Two uprights carry the cabinet's sheet side walls and, through cross members, the robot's neck and head. This is one of them.

Datum: the middle of its foot, on the deck; x outward, y to the rear, z up.

- Deck, 4 mm steel: M5 screws from below at y ±10.
- Side wall, 3 mm sheet, flat against the face at x -10: countersunk M4 screws at y 0, z 69, 167, 397, 491 and 591.
- Two cross members end on the wall's other side, at z 19 and 757. Each is held by M5x40 screws at y ±10, driven from outside through post and wall.
- The outer cover's inside is at x 20 or more beside the screw heads, but only 12 at the very foot. Screw heads need some of that room.
- Upper end: z 767.

Someone may push the robot's shoulder, 903 mm above the deck. Loaded, it tips at 180 N at most, so count 90 N fore and aft on each post. 4,000 are needed a year.

Every joint is a screw, at the foot, along one face and right through, so the section should bring its own screw ports. An extrusion in 6063-T6 does that, and each post is only sawn to 767 mm, drilled and tapped.

The section is 20 x 40 mm, with the 40 fore and aft, where the push acts. Two ports of 4.2 mm at y ±10 are the tapping size for M5, so the foot's threads need no drilling; they are 12 mm deep.

The walls beside the middle hollow are 6 mm thick, which gives the side wall's M4 screws over eight turns. Smaller hollows near the edges save weight.

The weakest section is at the lower cross member's screw holes. There the push gives 90 x 0.884 = 80 N m on a modulus of about 2,900 mm³, so the stress is 28 MPa, even if the sheet wall helps nothing. The cross members' screws pass through 5.5 mm holes.

The model, in CadQuery:

```python
"""Spine post. Heights count from the ground under the robot: the foot, the brief's z 0, is at z 293 here, and the upper end at z 1060."""

import cadquery as cq

DECK_Z, DECK_T = 289, 4
DECK_TOP = DECK_Z + DECK_T
SPINE, SPINE_TOP, SPINE_PORT, CROSS_Z = (20, 40), 1060, 10, (312, 1050)
SPINE_WALL = 6
LINER_SCREW_Z = (362, 460, 690, 784, 884)
OVERRUN = 0.6  # drilled past the nominal depth
PORTS = [(0, s * SPINE_PORT) for s in (1, -1)]


def spine_section(start, end):
    """The 20 x 40 extrusion, with its two screw ports."""
    base = cq.Workplane("XY", origin=(0, 0, start))
    length = end - start
    middle_void = base.rect(SPINE[0] - 2 * SPINE_WALL, 11).extrude(length).edges("|Z").fillet(1.5)
    end_voids = base.pushPoints([(0, 15.75), (0, -15.75)]).rect(14, 3.5).extrude(length).edges("|Z").fillet(1)
    ports = base.pushPoints(PORTS).circle(4.2 / 2).extrude(length)
    return (
        base.rect(*SPINE).extrude(length).edges("|Z").fillet(1.5)
        .cut(middle_void)
        .cut(end_voids)
        .cut(ports)
    )


side = cq.Workplane("YZ", origin=(-SPINE[0] / 2, 0, 0))
liner_holes = side.pushPoints([(0, z) for z in LINER_SCREW_Z]).circle(4 / 2).extrude(SPINE_WALL + OVERRUN)
cross_holes = (
    side.pushPoints([(s * SPINE_PORT, z) for z in CROSS_Z for s in (-1, 1)])
    .circle(5.5 / 2)
    .extrude(SPINE[0])
)
foot_holes = (
    cq.Workplane("XY", origin=(0, 0, DECK_TOP))
    .pushPoints(PORTS)
    .circle(5 / 2)
    .extrude(12 + OVERRUN)
)

spine = spine_section(DECK_TOP, SPINE_TOP).cut(liner_holes).cut(cross_holes).cut(foot_holes)

result = spine
```
